A robot's arm hangs on the rounded nose of its welded hull, and bends it with about 70 N m. Design the cross wall that closes the nose into a beam.

Datum is the nose's centre line. The nose is 3 mm 5052 sheet with an inside radius of 39 mm about that line. The wall stands square to the hull's length, with its rear face 13 mm ahead of the line. The hull's side plates are 290 mm apart inside, but only over a rim 4 mm wide that follows the nose; within it they are recessed by 5.5 mm.

On its rear face it carries a braking resistor, 50 W and 250 W for 5 s, by two M3 × 5 screws through 2 mm feet. With x across from the middle and y up from the centre line, they lie at (−124.9, −10.7) and (−85.1, 10.7). One per robot, 30 a year.

Flat 5052 sheet, laser cut, does this: it welds to the nose and side plates, and carries the resistor's heat away into the hull. It is 3 mm thick, like the nose, which leaves the M3 × 5 screws 3 mm of thread behind the resistor's feet.

The wall is 290 mm long, to meet the rims of both side plates. Its height follows from the forward face, where the nose is narrowest: 2 × √(39² − 16²) = 71.1 mm. I make it 70.7 mm, so it slides in with 0.2 mm at each edge for the weld.

Three 36 mm holes along the middle line, at 0, 72 and 118 mm, make it lighter, and leave 17 mm of sheet above and below them. They lie clear of the resistor's end.

CAD program (FreeCAD, mm):

```python
"""Bulkhead. With the nose it makes a closed beam from end to end, on which the arm's bracket hangs. x and y are the brief's; z = 0 is the forward face, 16 mm ahead of the nose's centre line, and z points back, to the resistor's side."""

import math
import FreeCAD as App
import Part
from FreeCAD import Vector

POD_X = 226
COVER_W = 43
COVER_DEPTH = 30
COVER_OUT = COVER_W + COVER_DEPTH
HULL_X = POD_X - COVER_OUT
HULL_R, HULL_L, HULL_WALL = 42, 222, 3
SEAT_N = HULL_R - HULL_WALL - 0.2  # the nose's inside radius, less 0.2 for the weld
HULL_END_T = 8
BULKHEAD_S, BULKHEAD_T = 235, 3  # the rear face, on the scale that has the nose's centre line at HULL_L, and the thickness
BULKHEAD_HOLES, BULKHEAD_HOLE_D = [(0, 0), (72, 0), (118, 0)], 36
DUMP_HOLES = (39.7, 21.4)
DUMP_X = -105


def rod(d, low, high, at=((0, 0),)):
    """Cylinders on a plane's points, from low to high along its normal."""
    return [Part.makeCylinder(d / 2, high - low, Vector(x, y, low)) for x, y in at]


PLUG_X = HULL_X - HULL_END_T
DUMP_SCREWS = [(way * DUMP_HOLES[0] / 2, way * DUMP_HOLES[1] / 2) for way in (-1, 1)]
BULKHEAD_SCREWS = [(DUMP_X + x, n) for x, n in DUMP_SCREWS]

half = math.sqrt(SEAT_N ** 2 - (BULKHEAD_S + BULKHEAD_T - HULL_L) ** 2)
bulkhead = Part.makeBox(2 * PLUG_X, 2 * half, BULKHEAD_T, Vector(-PLUG_X, -half, 0))
bulkhead = bulkhead.cut(rod(BULKHEAD_HOLE_D, 0, BULKHEAD_T, BULKHEAD_HOLES))
bulkhead = bulkhead.cut(rod(3, 0, BULKHEAD_T, BULKHEAD_SCREWS))

result = bulkhead
Part.show(result)
```
